Design the inner plate that carries the gearmotor of a valve drive inside its case. Zero is the motor's axis; z is up.

The plate slides in from the front. The case's mouth is 78 wide, from z -20.5 to 54.5, with corners of 3.2. Countersunk M3 screws come through the roof at x ±28.5 and through both sides at z 35, all in one plane across the case.

The motor stands behind the plate, 32 across, with a 16 mm pilot and four M3 threads 6 deep on a 26 mm circle, at 45 degrees. It gives 3 N m at most. In front, a second plate is tied on by M3 screws at x ±23.5, z -12.5 and 42, which end 4 mm into yours. A Hall switch there has its M3 screw at x 0, z 19.2, and its lead goes back through a 12.5 grommet at z 36. 400 a year.

Everything in the drive hangs on this plate, so its holes must agree with each other. I mill it from 6061 flat bar and leave it bare, since it is inside.

It is 8 thick, which leaves 2.5 each side of the M3 threads in its edges. The outline is 77.6 x 74.6, 0.2 clear at each side. At the top it has no play, so the roof screws draw it up flat and the motor's height is set from there; the 0.4 of play is at the bottom.

The 16 mm bore centres the motor. Its four screws are countersunk in front, where the coupling turns. At 3 N m each takes 3 / (4 x 0.013) = 58 N. The tie screws and the switch have threads right through, and the grommet's hole is chamfered at its front edge.

CAD program (CadQuery, mm):

```python
"""Valve bulkhead. Carries the valve's motor"""

import cadquery as cq

PITCH = {2: 0.4, 2.5: 0.45, 3: 0.5, 4: 0.7, 5: 0.8, 8: 1.25, 10: 1.5, 12: 1.5}
CORE = {2: 1.6, 2.5: 2.05, 3: 2.5, 4: 3.3, 5: 4.2, 8: 6.8, 10: 8.5, 12: 10.5}  # tap drills
CLEAR = {2: 2.4, 2.5: 2.9, 3: 3.4, 4: 4.5, 5: 5.5}
FLAT_HEAD = {3: (6.72, 1.86, 2), 4: (8.96, 2.48, 2.5), 5: (11.2, 3.1, 3)}  # ISO 10642
SENSOR_HOLE = 3.2
VALVE_DROP = 60
CASE_W = 83
CASE_WALL = 3
CASE_ROOF = 6
CASE_Z = (VALVE_DROP - CASE_W, VALVE_DROP)
BULKHEAD_T = 8
CASE_TOP_SCREW_X, CASE_SIDE_SCREW_Z = 28.5, 35
MOUTH_CUT, MOUTH_R, MOUTH_PLAY = 0.5, 3.2, 0.2  # both mouths are milled to size for the plates
TIE_SCREWS = [(s * 23.5, z) for s in (-1, 1) for z in (-12.5, 42)]
VALVE_MOTOR_PCD = 26
VALVE_MOTOR_PILOT = 16
VALVE_SENSOR_Z = 16
GROMMET_Z = 36
GROMMET_D = 12.5


def both(half):
    return (-half, half)


def tap(plate, face, points, d, depth):
    """A blind thread, with the tap drill's hole under it."""
    for drill, deep in ((d, depth), (CORE[d], depth + 1.7 * PITCH[d])):
        plate = (
            plate.faces(face)
            .workplane(origin=(0, BULKHEAD_T / 2, 0))
            .pushPoints(points)
            .hole(drill, deep)
        )
    return plate


CASE_IN = (CASE_W / 2 - CASE_WALL, (CASE_Z[0] + CASE_WALL, CASE_Z[1] - CASE_ROOF))


def bulkhead(t):
    """A plate that slides into the case; its front lies on y = 0."""
    half, (low, high) = CASE_IN
    grow = MOUTH_CUT - MOUTH_PLAY
    plate = (
        cq.Workplane("XZ")
        .center(0, (low + high) / 2 + MOUTH_PLAY)
        .rect(2 * (half + grow), high - low + 2 * grow)
        .extrude(-t)
        .edges("|Y")
        .fillet(MOUTH_R)
    )
    for side in ("<X", ">X"):
        plate = tap(plate, side, [(0, CASE_SIDE_SCREW_Z)], 3, 6.5)
    return tap(plate, ">Z", [(x, 0) for x in both(CASE_TOP_SCREW_X)], 3, 7.5)


VALVE_MOTOR_SCREWS = [(s * VALVE_MOTOR_PCD / 8**0.5, t * VALVE_MOTOR_PCD / 8**0.5) for s in (-1, 1) for t in (-1, 1)]

result = (
    bulkhead(BULKHEAD_T)
    .faces(">Y")
    .workplane(origin=(0, 0, 0))
    .pushPoints([(0, 0)])
    .cskHole(VALVE_MOTOR_PILOT, VALVE_MOTOR_PILOT + 1, 90)
    .faces("<Y")
    .workplane(origin=(0, 0, 0))
    .pushPoints(VALVE_MOTOR_SCREWS)
    .cskHole(CLEAR[3], FLAT_HEAD[3][0], 90)
    .faces("<Y")
    .workplane(origin=(0, 0, 0))
    .pushPoints([*TIE_SCREWS, (0, VALVE_SENSOR_Z + SENSOR_HOLE)])
    .hole(3)
    .faces("<Y")
    .workplane(origin=(0, 0, 0))
    .pushPoints([(0, GROMMET_Z)])  # way of the sensor's lead
    .cskHole(GROMMET_D, GROMMET_D + 1, 90)
)
```
